Above the brake of a robot's wrist joint, one part guides the locking pin from above and carries the posts for the cap. Datum: joint axis; Z 0 is the rim that it rests on.

- Rim: 49 to 58.4 mm diameter. On a 54 mm circle: M2 screws at 30°, 100°, 200°, 280°; 2.5 mm dowels passing at 78° and 290°; 4 mm hexagon posts passing at 47°, 148°, 222°, 313°.
- Pin guide: bush with a 7 mm shank, 3 mm long, at radius 21.5, 120°. Sideways force 15 N, more at impact.
- M3 posts on a 62 mm circle at 60°, 180°, 300°, and a cable post at −20.4°.
- Clutch turning in the middle, 32 mm across.
- Housing bore 70 mm.
- Passages at the edge: wires at 0°, 15 mm wide, and 240°, 9 mm; a screwdriver at 0° and 120°, radius 32.
- 1,800 a year.

All the interfaces lie in one plane, so a flat plate does the job. It is laser-cut from 5052-H32 aluminium, then drilled, reamed and tapped.

The threads and the pin's guide set the thickness. At 3 mm an M3 thread has six turns, and the bush's shank is held over its full length in a reamed 7 mm hole, into which it is pressed.

The disc is 68.4 mm across, 0.8 mm clear of the housing all round. The cap's posts stand just 1.8 mm outside the supporting rim, so a push on the cap hardly bends the plate. The middle is open to 33.2 mm for the clutch.

Three notches, 6 mm deep, let wires and screwdriver past. Beside the pin's guide, 3.2 mm of metal remains toward the notch at 120°, and 1.4 mm toward the clutch. The hexagon posts get round openings of 6 mm, so that they don't touch the plate and a knock on the cap isn't passed on to them. The dowels have 0.05 mm of room all round.

CAD program (FreeCAD, mm):

```python
"""Small brake plate."""

from math import asin, cos, degrees, radians, sin
import FreeCAD as App
import Part
from FreeCAD import Vector

CLEAR = {2: 2.4, 3: 3.4, 4: 4.5, 8: 9}
POST_ANGLES = (60, 180, 300)
BOARD_POST_ANGLES = (47, 148, 222, 313)
TRUNK_ANGLE, BRAKE_ANGLE, LEADS_ANGLE = 0, 120, 240  # notches for wires and screwdriver
PLATE_ANGLES = (30, 100, 200, 280)  # uneven, so that the plates go on one way only
PLATE_DOWEL_ANGLES = (78, 290)  # bearing plate
BRAKE_PLATE_T = 3
SLEEVE_SHANK = 7
POST_AF = {2: 4, 3: 5.5}

post_r = 31
plate_dowel = (2.5, 20)
cam_m = 2
plate_pcr = 27
pin_r = 21.5
clutch_d = (31.7, 20.4)  # brake
deck_r = 34.2
notch = (15, 6)
tie_angle = TRUNK_ANGLE - degrees(asin((notch[0] / 2 + 3.3) / post_r))


def polar(r, angle, z=0):
    return Vector(r * cos(radians(angle)), r * sin(radians(angle)), z)


def on_circle(r, angles):
    """Places on a bolt circle."""
    return [polar(r, a) for a in angles]


def drill(at, d):
    """Cutters for like holes through the plate."""
    return [Part.makeCylinder(d / 2, BRAKE_PLATE_T, p) for p in at]


def board_post_places():
    """The board stands on the bearing plate's rim and shares no post with the cap, so a push on the cap doesn't move the encoders' chips."""
    return on_circle(plate_pcr, BOARD_POST_ANGLES)


def notched_disc(r, bore):
    """A disc with notches for the trunk wires, the motor's screws and the phase leads."""
    wide, deep = notch
    cutters = [Part.makeCylinder(bore, BRAKE_PLATE_T)]
    for angle, width in ((TRUNK_ANGLE, wide), (BRAKE_ANGLE, 0.4 * wide), (LEADS_ANGLE, 0.6 * wide)):
        block = Part.makeBox(2 * deep, width, BRAKE_PLATE_T, Vector(r - deep, -width / 2, 0))
        upright = [e for e in block.Edges if e.BoundBox.ZLength > BRAKE_PLATE_T / 2]
        block = block.makeFillet(2, upright)
        cutters.append(block.rotated(Vector(0, 0, 0), Vector(0, 0, 1), angle))
    return Part.makeCylinder(r, BRAKE_PLATE_T).cut(cutters)


def post_room(m):
    return POST_AF[m] / 2 + 1


def brake_plate_holes():
    return (drill(on_circle(plate_pcr, PLATE_ANGLES), CLEAR[cam_m])
            + drill(on_circle(plate_pcr, PLATE_DOWEL_ANGLES), plate_dowel[0] + 0.1)
            + drill(on_circle(post_r, (*POST_ANGLES, tie_angle)), 3)  # tapped M3
            + drill([polar(pin_r, BRAKE_ANGLE)], SLEEVE_SHANK))


plate = notched_disc(deck_r, clutch_d[0] / 2 + 0.75)
plate = plate.cut(drill(board_post_places(), 2 * post_room(cam_m)))  # the board's posts stand through it
plate = plate.cut(brake_plate_holes())

result = plate.removeSplitter()
Part.show(result)
```
